Hirers lose loose caps, so this piece ties a spray tank's filler cap to its neck while the cap is turned on and off. Heights count from the neck's flange: the lower end must lie round a groove 98.2 mm in diameter and 6.3 mm high, just above the flange and below a 104 mm thread, and the upper end turns on an 11 mm shoulder in the slot between 28.7 and 30.5 mm, under a 26 mm head on the same axis. Between them the cap's grip is 120 mm across, everything gets wet with pesticide, and the need is 2,000 a year.

The piece has to bend at every filling, survive chemicals and let the cap spin. PP strip does all three, and a flat shape cut on a steel-rule die and then bent hot needs no mould.

At 1.5 mm thick the eye has 0.3 mm of play in its slot. Its 11.8 mm hole turns freely on the shoulder, and the head keeps it on. The ring at the other end has a 101 mm bore: loose in the groove, but 3 mm smaller than the thread, so it is worked over once and then stays.

A 15 mm wide strap joins the two in a half loop of 13.6 mm inside radius, which matches the height between ring and eye. The loop starts 58 mm from the axis, so its inside reaches 71.6 mm and clears the cap's 60 mm grip.

CAD program (CadQuery, mm):

```python
"""Tether. A strap with an eye under the vent and a ring round the neck."""

import cadquery as cq

NECK_D = 104
NECK_H = 24
CAP_H = 24
CAP_WALL = 2.5
SEAL_T = 3
CAP_SQUEEZE = 1
NECK_FLANGE = (106, 2)
VENT_D = 26
TETHER_T = 1.5
TETHER_W = 15
TETHER_Y = -58
TETHER_RING = 101
TETHER_SEAT = 2.2
TETHER_EYE = 11.8

CAP_Z = NECK_H + SEAL_T - CAP_SQUEEZE + CAP_WALL - CAP_H
CAP_TOP = CAP_Z + CAP_H
TETHER_R = (CAP_TOP + TETHER_SEAT - TETHER_T - NECK_FLANGE[1]) / 2  # inside radius of the loop


def strap_end(z, outside_d, hole_d):
    """A disc with a strap out to the loop and a hole in the middle."""
    return (
        cq.Workplane("XY", origin=(0, 0, z))
        .circle(outside_d / 2)
        .extrude(TETHER_T)
        .moveTo(0, TETHER_Y / 2)
        .rect(TETHER_W, -TETHER_Y)
        .extrude(TETHER_T)
        .moveTo(0, 0)
        .circle(hole_d / 2)
        .cutBlind(TETHER_T)
    )


top = TETHER_T + 2 * TETHER_R
mid = TETHER_T + TETHER_R
ring = strap_end(0, NECK_D + 10, TETHER_RING)
eye = strap_end(top, VENT_D, TETHER_EYE)
loop = (
    cq.Workplane("YZ")
    .moveTo(TETHER_Y, 0)
    .threePointArc((TETHER_Y - TETHER_R - TETHER_T, mid), (TETHER_Y, top + TETHER_T))
    .lineTo(TETHER_Y, top)
    .threePointArc((TETHER_Y - TETHER_R, mid), (TETHER_Y, TETHER_T))
    .close()
    .extrude(TETHER_W / 2, both=True)
)

result = ring.union(loop).union(eye)
```
